Carries one side of a sliding drawer that catches weld spatter under a table.
- Hangs from the underside of a steel tube, on two M4 screws in the tube's centre line, 250 mm each way from its middle.
- The frame leaves 690 mm along the tube.
- A second tube runs parallel, 572 mm away between centre lines, with a runner facing this one.
- The drawer is 522 mm wide with rims 25 mm high. It is slid out by hand lengthwise, and should have about 3 mm of play on each side.
- Drawer and spatter weigh up to 10 kg; as it is drawn out, the load gathers near the runner's end.
- Hot spatter, scraping and no upkeep.
- 1,200 a year.

The drawer needs a ledge, a side guide and a way to hang, and one strip folded into a Z gives all three. It is laser-cut from 1.5 mm galvanised sheet, since paint would soon be scraped off by the sliding drawer.

The foot is 32 mm wide, with its holes 22 mm from the web. That puts the two webs 572 − 44 = 528 mm apart, 3 mm clear of the drawer on each side. The web is 30 mm deep, so the 25 mm rims stay 5 mm below the level of the tube's underside. The lip reaches in 20 mm, of which 17 lie under the drawer.

If all 100 N gathers on the last 50 mm of the lip, at its far edge, the bend sees 100 × 20 / 18.8 = 106 MPa, which this steel stands. The foot is bent harder, at the screw, 42 mm from that edge. Two runners share the drawer, so each end takes 50 N; this acts 68 mm beyond the screw, which therefore carries 50 × 568 / 500 = 57 N. Spread over 50 mm of the foot, less the 4.5 mm hole, that gives 57 × 42 / 17.1 = 140 MPa, and the softest such sheet yields at about that. All 100 N on one runner would double this and could bend its foot for good, but the drawer rests on both. Spatter may still heap to one side: 75 N on one runner gives 85 × 42 / 17.1 = 209 MPa, which also bends the foot for good. So ordinary galvanised sheet is too soft here, and the runner must be cut from galvanised S250GD, which yields at 250 MPa or more. The length is 686 mm, for 2 mm of room at each end.

The model, in FreeCAD:

```python
"""Tray runner, drawn upside down: z = 0 is the tube's underside, and z points down from it."""

import FreeCAD as App
import Part
from FreeCAD import Vector

CLEAR = {2: 2.4, 3: 3.4, 4: 4.5, 5: 5.5, 6: 6.6, 8: 9}  # clearance holes
FRAME_W = 770
TUBE = 40
PANEL_T = 1.5
PANEL_M = 4
BEND_R = 1.5
TRAY_SCREWS = (-250, 250)
RUNNER, RUNNER_SCREW = (32, 30, 20), 22  # foot, depth and lip of a Z section, and its screws from the web
CROSS_L = FRAME_W - 2 * TUBE


def edges_at(shape, *corners):
    """The edges along x that pass through the given (y, z) corners."""
    return [
        e for e in shape.Edges
        if any(e.CenterOfMass.distanceToPoint(Vector(0, y, z)) < 1e-4 for y, z in corners)
    ]


def z_section(sizes, length, screws, screw_y):
    """A strip along x: its foot lies on z = 0, the inner face of its web on y = 0."""
    foot, deep, lip = sizes
    top = deep + PANEL_T
    outline = [
        (-foot, 0), (0, 0), (0, deep), (lip, deep),
        (lip, top), (-PANEL_T, top), (-PANEL_T, PANEL_T), (-foot, PANEL_T),
    ]
    points = [Vector(-length / 2, y, z) for y, z in outline]
    strip = Part.Face(Part.makePolygon(points + points[:1])).extrude(Vector(length, 0, 0))

    # inside, then outside of the two bends
    strip = strip.makeFillet(BEND_R, edges_at(strip, (-PANEL_T, PANEL_T), (0, deep)))
    strip = strip.makeFillet(BEND_R + PANEL_T, edges_at(strip, (0, 0), (-PANEL_T, top)))

    for x in screws:
        strip = strip.cut(Part.makeCylinder(CLEAR[PANEL_M] / 2, PANEL_T, Vector(x, -screw_y, 0)))
    return strip


RUNNER_SIZES = (RUNNER, CROSS_L - 4, TRAY_SCREWS, RUNNER_SCREW)

result = z_section(*RUNNER_SIZES)
Part.show(result)
```
